This piston pushes a foil pack of sealant along a barrel with 880 N. The foil holds the sealant, so no seal is needed, but the piston must scrape the foil ahead of it and let air pass.

The bore is 50 mm. In a rounded thread near each end it opens to between 50.9 and 53.3 mm, and the piston must pass there without catching. Behind the piston's face lies a steel washer, 36 mm across and 2.5 mm thick, on the end of an 8 mm rod; an M5 button-head screw holds all three together.

When drawn back, the washer lands on a screw head 24 mm across and 4.5 mm high, which stands on a fixed 42 mm washer. The piston must not touch that fixed washer. Annual quantity: 50,000.

The steel washer can carry the thrust, so the piston itself is a thin cup with a springy lip. It is moulded in acetal, which slides well and springs back.

The nose is 1.6 mm thick and lies flat on the washer. The hollow behind it is 37 mm across and leaves 3.9 mm beyond the washer. The 4.5 mm screw head fits inside, and the heel stops 0.6 mm short of the fixed washer.

The lip starts from a 46 mm heel and flares forward to 50.5 mm, so the bore presses it in by 0.25 mm per side and it follows the wall. Twelve 0.8 mm slots make it springy and pass the air. Unpressed, it still clears the 50.9 mm roots of the thread. It is only 6 mm high and thins to 0.7 mm at the tip; being short, it flares little where the wall falls away. I estimate 41 MPa in it there at full push, against 65 for acetal. That needs a test.

CAD program (CadQuery, mm):

```python
"""Piston. From its heel (z = 0) to its nose."""

from math import radians, tan
import cadquery as cq

BORE = 50
BACKING_D = 36
PISTON_H, PISTON_WALL, PISTON_PLAY, PISTON_DRAFT, HEEL_D = 8, 1.6, 0.5, 2, 46
LIP_D = BORE + 0.5  # as moulded: the bore presses each segment in
LIP_H, LIP_T, LIP_TIP, LIP_SLOTS, SLOT_R, SLOT_GAP = 6, 1.1, 0.7, 12, 21, 0.8  # short springy segments that ride over the rolled threads; their slots pass air
M5_CLEAR = 5.3
MOULD_DRAFT = 0.6


def turned(corners):
    """A solid of revolution about z from corners (r, z)."""
    return cq.Workplane("XZ").polyline(corners).close().revolve(360, (0, 0, 0), (0, 1, 0))


def piston_hollow():
    """Behind the piston's nose."""
    seat, r = PISTON_H - PISTON_WALL, BACKING_D / 2 + PISTON_PLAY
    hollow = turned([(0, 0), (r + seat * tan(radians(PISTON_DRAFT)), 0), (r, seat), (0, seat)])
    return hollow.faces(">Z").edges().fillet(0.5)


lip, heel, nose = LIP_D / 2, HEEL_D / 2, BACKING_D / 2 + PISTON_PLAY + PISTON_WALL
skirt, root = nose + PISTON_H * tan(radians(PISTON_DRAFT)), heel + (lip - heel) * PISTON_WALL / LIP_H - LIP_T

piston = turned([(0, 0), (heel, 0), (lip, LIP_H), (lip - LIP_TIP, LIP_H), (root, PISTON_WALL), (skirt, PISTON_WALL), (nose, PISTON_H), (0, PISTON_H)])
piston = piston.faces(">Z[1]").edges().fillet(0.5)  # both sides of the groove's floor
piston = piston.faces(">Z").edges().fillet(1)

slots = (
    cq.Workplane("XY")
    .polarArray(SLOT_R, 180 / LIP_SLOTS, 360, LIP_SLOTS)
    .rect(lip - skirt, SLOT_GAP, centered=(False, True))
    .extrude(LIP_H, taper=-MOULD_DRAFT)
)

# the hollow, then the screw's hole
piston = piston.cut(slots).cut(piston_hollow())
piston = piston.faces(">Z").workplane(origin=(0, 0, PISTON_H)).hole(M5_CLEAR)

result = piston
```
